At the top of a machine column hangs a pleated fabric cover that keeps dust off the guide rails. It needs something to hang from.

Datum: bottom edge of the column's top lip, at the middle of its front face. The lip is 298 mm wide and 34 mm high and has M5 threads 17 mm up, at -110, 0 and 110 mm. The cover's top strip is 292 mm wide. It lies 2 mm below the datum and reaches from 10 mm behind the lip's face to 14 mm in front of it. It will be glued on. The cover weighs 0.4 kg and tugs lightly as the carriage moves. It has to come off with its holder when the rails are serviced. There is oil mist. Build rate: 120 a year.

The cover needs a flat face to glue to and the lip needs a flat face to screw to, at right angles. One bend in 2 mm S235 sheet gives both, and the load of a few newtons asks for nothing thicker.

The angle is as long as the cover's strip, 292 mm. Its lower leg fills the 2 mm above the cover and reaches 16 mm forward from the lip, 2 mm past the strip's front edge. The bend has an outside radius of 4 mm and curves away from the strip next to the lip, so 10 of the 14 mm of strip in front of the lip lie on a flat face. Over 292 mm that gives 29 cm² to glue, ample for a few newtons. The upright leg rises 26 mm above the lip's edge. That leaves 9 mm of sheet above the centres of the three screw holes.

The holes are 5.5 mm for M5, which lets the cover be set straight before tightening. The blank is laser-cut, bent once and powder-coated against the oil mist. Three screws release it together with the cover's top end.

The model, in FreeCAD:

```python
"""Bellows angle."""

import math
import FreeCAD as App
import Part
from FreeCAD import Vector

LIP_H, LIP_SCREWS = 34, (-110, 0, 110)
BELLOWS_W = 292
FRAME_T = 2
CLEAR = {3: 3.4, 4: 4.5, 5: 5.5, 6: 6.6, 8: 9, 10: 11, 12: 13.5, 16: 17.5}

# Section of the sheet, with a bend of inside radius FRAME_T
y0 = -BELLOWS_W / 2
r_in, r_out = FRAME_T, 2 * FRAME_T
centre = Vector(-r_out, y0, r_in)
diagonal = Vector(math.sqrt(0.5), 0, -math.sqrt(0.5))

a = Vector(-16, y0, -FRAME_T)
b = Vector(-r_out, y0, -FRAME_T)
c = Vector(0, y0, r_in)
d = Vector(0, y0, 26)
e = Vector(-FRAME_T, y0, 26)
f = Vector(-FRAME_T, y0, r_in)
g = Vector(-r_out, y0, 0)
h = Vector(-16, y0, 0)

section = Part.Wire([
    Part.LineSegment(a, b).toShape(),
    Part.Arc(b, centre + diagonal * r_out, c).toShape(),
    Part.LineSegment(c, d).toShape(),
    Part.LineSegment(d, e).toShape(),
    Part.LineSegment(e, f).toShape(),
    Part.Arc(f, centre + diagonal * r_in, g).toShape(),
    Part.LineSegment(g, h).toShape(),
    Part.LineSegment(h, a).toShape(),
])
angle = Part.Face(section).extrude(Vector(0, BELLOWS_W, 0))

bores = [
    Part.makeCylinder(CLEAR[5] / 2, FRAME_T, Vector(-FRAME_T, y, LIP_H / 2), Vector(1, 0, 0))
    for y in LIP_SCREWS
]

result = angle.cut(bores)
Part.show(result)
```
